Four screw terminals of a relay socket are put together on this piece before it goes into the housing. Zero is the middle of its underside, z up, x toward the wires, mm.

- Screw axes at y ±3.55 and ±10.65. M3 tips reach down to z 3.0.
- Rectangular nuts 4.4 x 5.8 x 2.4, tops at z 6.4. They must not turn, nor fall out during handling.
- Brass pads, 0.5 thick, lie on the nuts: 5.9 wide, x -3.65 to 3. Each continues toward -x as a lead 2.3 wide, centred on y ±2.2 or ±11.15. The pads must not turn either.
- No clamping force may pass through this piece.
- Torque 0.5 N m per screw, rarely 0.7.
- Housing: one shaft per terminal, 7.5 x 6.2 at z 0 and 7.39 x 6.09 at z 6.8. The walls between shafts end at z 2.2.
- Live at 250 V, V-0 required, up to 55 °C.
- Yearly need: 1,000,000.

Four towers, 7.4 x 6 at the foot, stand on a common bar 2.1 thick that passes just under the housing's walls. The shape pulls straight from a mould, in glass-filled V-0 PBT for stiffness.

Each nut lies between two cheeks about 1.5 thick, on its wire side and its inner side. The slot is open toward the neighbouring terminals, so the walls there take no torque. At 0.5 N m the nut presses with 0.5 / 0.0052 = 96 N at each end. I estimate 95 MPa at the cheek's root and about 130 at 0.7 N m, which is the plastic's strength. So 0.7 is a limit, to be tested.

Four small ribs bite 0.04 into the fit and hold the nut by friction. It is 5.8 long and cannot enter the 4.4 slot crosswise.

The nest above follows the outline of pad and lead and keeps the pad from turning. Its floor lies at 6.3, so the nut stands 0.1 proud and metal alone is clamped. A nest of the pad's exact size leaves a pad 0.05 too large up on the rim, 0.4 too high, where the nest cannot keep it from turning. Metal alone is clamped even then, for the screw pulls with about 0.5 / (0.2 x 0.003) = 830 N and draws the nut up to the pad against its friction in the slot. So the nest's outline lies 0.05 outside that of pad and lead all round, which allows 0.05 of error on the size of each part. The wall on the wire side still stops the pad from turning. A 3.4 hole under each nut clears the screw's tip.

CAD program (build123d, mm):

```python
"""Upper carrier."""

from math import copysign
from build123d import *

DRAFT = 0.5  # moulded sizes hold at the parting line
PLAY = 0.1
UP = [0, 0, 1]
COLUMN_PITCH = 4.4
COLUMNS = [(i - 1.5) * COLUMN_PITCH for i in range(4)]
BAY_PITCH = 7.1
BAYS = [(i - 1.5) * BAY_PITCH for i in range(4)]
UPPER_X, PAD_Z = 19.8, 23  # places in the whole socket: screw axis from its middle, underside of the pad above its foot
STEP_X, STEP_Z = 8.4, 11.8
LOWER_X = UPPER_X + STEP_X
UPPER, LOWER = (UPPER_X, 0), (LOWER_X, STEP_Z)
SHAFT_W = 6.5
PARTITION_Z = 18.8
STRIP_T = 0.5
STRIP_W = 2.3
CORNER_R = 0.3
PAD_BACK, PAD_FRONT, PAD_W, PAD_VEE, PAD_HOLE = 3.65, 3, 5.9, 1.35, 3.2  # for M3 and 1.5 mm2 wire
PAD = [(-PAD_BACK, PAD_W / 2 - PAD_VEE), (PAD_VEE - PAD_BACK, PAD_W / 2), (PAD_FRONT, PAD_W / 2)]
LANE = 0.5  # the outer leads run so far outside their screws
RISER = 5.1
NUT_L = 4.4
NUT_T = 2.4
CRUSH, CRUSH_R = 0.04, 0.3  # four ribs hold each nut by friction
CARRIER_L, TOWER_W, WELL_D = 7.4, 6, 3.4
NEST_PLAY = 0.05  # all round the pad and its lead, so that a pad slightly over size still drops in
RAIL_Z = 3.6
FLOOR_Z = RAIL_Z + 1.2
CARRIER_H, BAR_T = PAD_Z - STEP_Z - NUT_T - FLOOR_Z, PARTITION_Z - PLAY - STEP_Z - FLOOR_Z


def around(x, y, length, width):
    """The span (x0, x1, y0, y1) of a rectangle about a point."""
    return x - length / 2, x + length / 2, y - width / 2, y + width / 2


def blocks(spans, z0, z1, mode=Mode.ADD, taper=DRAFT):
    """Sketches rectangles at z0 and extrudes them to z1, narrowing by the draft."""
    plane = Plane.XY.offset(z0)
    with BuildPart(mode=Mode.PRIVATE) as feature:
        for x0, x1, y0, y1 in spans:
            with BuildSketch(plane), Locations(((x0 + x1) / 2, (y0 + y1) / 2)):
                Rectangle(abs(x1 - x0), abs(y1 - y0))
        extrude(amount=abs(z1 - z0), taper=taper)
        if z1 < z0:
            mirror(about=plane, mode=Mode.REPLACE)
    add(feature.part, mode=mode)


def symmetric(half):
    Polygon(*[(x, -y) for x, y in half], *reversed(half), align=None)


TIERS = [(*UPPER, BAYS), (*LOWER, BAYS[:3])]


def carrier(down, bays):
    """A bar of towers. Two cheeks, backed by the housing's shaft, grip each nut and take its torque; a nest above them keys the pad."""
    pad = CARRIER_H + NUT_T
    with BuildPart() as part:
        blocks([(-CARRIER_L / 2, CARRIER_L / 2, bays[0], bays[-1])], 0, BAR_T)
        blocks([around(0, y, CARRIER_L, TOWER_W) for y in bays], 0, pad + STRIP_T - PLAY)
        with BuildSketch(Plane.XY.offset(CARRIER_H)), Locations(*[(0, y) for y in bays]):
            Rectangle(NUT_L, SHAFT_W)
            with GridLocations(NUT_L + 2 * (CRUSH_R - CRUSH), WELL_D, 2, 2):
                Circle(CRUSH_R, mode=Mode.SUBTRACT)
        extrude(amount=NUT_T + STRIP_T, mode=Mode.SUBTRACT)
        # The nut stands proud of the nest's floor, so that no plastic is clamped
        for y in bays:
            nest = offset(strip_plan([(0, lead_y(y, down)), (-RISER, lead_y(y, down))]), NEST_PLAY, mode=Mode.PRIVATE)
            extrude(Pos(0, y, pad - PLAY) * nest, STRIP_T, UP, mode=Mode.SUBTRACT)
        with Locations(*[(0, y) for y in bays]):
            Hole(WELL_D / 2)
    return part.part


def lead_y(bay, down):
    """How far beside its screw a lead leaves the pad."""
    if abs(bay) > BAY_PITCH:
        return copysign(LANE, bay)
    return 0 if down else copysign(COLUMNS[2], bay) - bay


def strip_plan(line):
    """The screw pad and its lead, from above."""
    with BuildSketch(mode=Mode.PRIVATE) as plan:
        with BuildLine(mode=Mode.PRIVATE):
            centre_line = Polyline(*line)
            width = Line((0, line[0][1] - STRIP_W / 2), (0, line[0][1] + STRIP_W / 2))
        sweep(width, centre_line, transition=Transition.RIGHT)
        symmetric(PAD)
        fillet([v for v in plan.vertices() if v.X < 0], CORNER_R)
        Circle(PAD_HOLE / 2, mode=Mode.SUBTRACT)
    return plan.sketch


result = carrier(*TIERS[0][1:])
```
